Design the lining between a glass pane and the upright metal post that holds its edge, in a display cabinet.

- The post's groove is 626 mm long, 6 mm wide and 8 mm deep, measured from its mouth. On one side it has a lip 1.2 mm thick; behind this the groove is 2.2 mm wider, down to 6 mm.
- The pane is 4 mm thick with 0.4 mm bevels. It enters 6 mm and may come 1 mm under size.
- The pane is pressed in squarely, with soapy water.
- The lining must stay in the groove before any glass is there.
- Glass may not touch metal or rattle.
- It is wiped with glass cleaner and seen through the pane.
- Each cabinet has six, so 60,000 are needed a year.

The lining has the same section all along, so it is extruded in soft TPE, about 50 Shore A, and cut to 626 mm.

It is a U that fills the groove, with a 1 mm base and 0.8 mm sides. At the mouth, two sloping lips narrow from 5 mm to 3.3 mm over the first 2 mm. They lead the 4 mm pane in and are then pushed back 0.35 mm each, which stops rattling. Below them the space is 4.4 mm wide, so only the lips drag on the glass during pressing. The pane's edge ends 1 mm above the base, which leaves room for tolerance.

A barb on one side stands out 0.7 mm. It slopes on the way in, and its flat end sits 0.1 mm behind the metal lip, so the empty strip stays put. The base's outer corners are rounded by 1 mm.

CAD program (CadQuery, mm):

```python
"""Post strip. Soft U section, open toward z; z = 0 is the groove's floor, 8 mm below its mouth. Two sloping lips lead the soaped pane in and press on it."""

import cadquery as cq

HEIGHT = 686
CORNER_R = 1
FIT = 0.1
BAR = 30
WALL = 1.2
GROOVE_W = 6
GROOVE_DEEP = 8
STRIP_WALL, STRIP_BASE, STRIP_MOUTH, STRIP_THROAT, STRIP_LEAD, BARB = 0.8, 1, 5, 3.3, 2, 0.7
POST_L = HEIGHT - 2 * BAR
length = POST_L

side, throat, catch = GROOVE_W / 2, GROOVE_DEEP - STRIP_LEAD, GROOVE_DEEP - WALL - FIT
slot = [(side - STRIP_WALL, STRIP_BASE), (side - STRIP_WALL, throat), (STRIP_THROAT / 2, throat), (STRIP_MOUTH / 2, GROOVE_DEEP)]

channel = (
    cq.Workplane("YZ")
    .polyline(slot + [(-x, y) for x, y in reversed(slot)])
    .close()
    .extrude(length / 2, both=True)
)
barb = (
    cq.Workplane("YZ")
    .polyline([(side, GROOVE_DEEP / 2), (side + BARB, catch), (side, catch)])  # hooks behind the groove's outer lip
    .close()
    .extrude(length / 2, both=True)
)
strip = (
    cq.Workplane("XY")
    .box(length, GROOVE_W, GROOVE_DEEP, centered=(True, True, False))
    .faces("<Z")
    .edges("|X")
    .fillet(CORNER_R)
    .cut(channel)
    .union(barb)
)

result = strip
```
